- A buffer under the mouth of an accessory rail on a radiotherapy head, where staff slide trays in by hand. It also holds one end of a bar between two rails.
- Datum: rail's underside z = 0; x across the rail, y along it, with the mouth toward −y.
- Rail: underside from x = −16 to 14; M4 threads at x = 0, y = ±8. It ends at y = −53.
- Bar: 12 wide, its end at 16 mm from x = 0 on the inner side, its axis at y = −15, z = −5, M4 thread in its end.
- A touch-sensing strip starts at y = 27 and hangs 18 mm down. It must meet an obstacle first and still be able to give 6 mm.
- Knocks from trays and hands; disinfectant.
- Quantity: 30 a year.

Trays and knuckles will hit this piece, so it is acetal, which is tough, soft against painted trays and unharmed by wiping with alcohol or quaternary ammonium disinfectants. Chlorine bleach and peracetic acid attack it, so the cleaning instructions must rule them out. Cut from 10 mm sheet, it needs only drilling afterwards.

The thickness follows from the sensing strip. At 10 mm deep the block stays 8 mm above the strip's lower face, more than the 6 mm that the strip must be free to give.

In plan it is 32 × 44 mm with 3 mm corner radii. It covers the rail's width and ends 5 mm short of the strip. Two M4 screws, 16 mm apart, hold it from below; their heads are countersunk so that nothing catches.

One 4.5 mm hole runs across the block at y = −15, half-way through its thickness. A long M4 screw goes through it from the outer side into the bar. The hole passes 2.5 mm beside the nearer fixing hole.

The model, in CadQuery:

```python
"""Rail block. A buffer under the mouth of each rail. Here z = 0 is its lower face, and the rail's underside is at z = 10."""

import cadquery as cq

CLEAR = {3: 3.4, 4: 4.5, 5: 5.5, 6: 6.6, 8: 9, 10: 11, 12: 13.5, 16: 17.5, 20: 22, 24: 26}
SUNK_HEAD = {3: 6.72, 4: 8.96, 5: 11.2, 6: 13.44, 8: 17.92, 10: 22.4, 12: 26.88, 16: 33.6}

RAIL_BLOCK_T = 10
RAIL_BLOCK_SCREWS = [(0, -8), (0, 8)]
RAIL_TIE_SHIFT = -15

buffer = (
    cq.Workplane("XY")
    .box(32, 44, RAIL_BLOCK_T, centered=(True, True, False))
    .edges("|Z")
    .fillet(3)
    # Holes for ISO 10642 screws whose heads lie flush with the lower face.
    .faces("<Z")
    .workplane(origin=(0, 0, 0))
    .pushPoints(RAIL_BLOCK_SCREWS)
    .cskHole(CLEAR[4], SUNK_HEAD[4], 90)
    .faces(">X")
    .workplane(origin=(0, 0, 0))
    .pushPoints([(RAIL_TIE_SHIFT, RAIL_BLOCK_T / 2)])
    .hole(CLEAR[4])
)

result = buffer
```
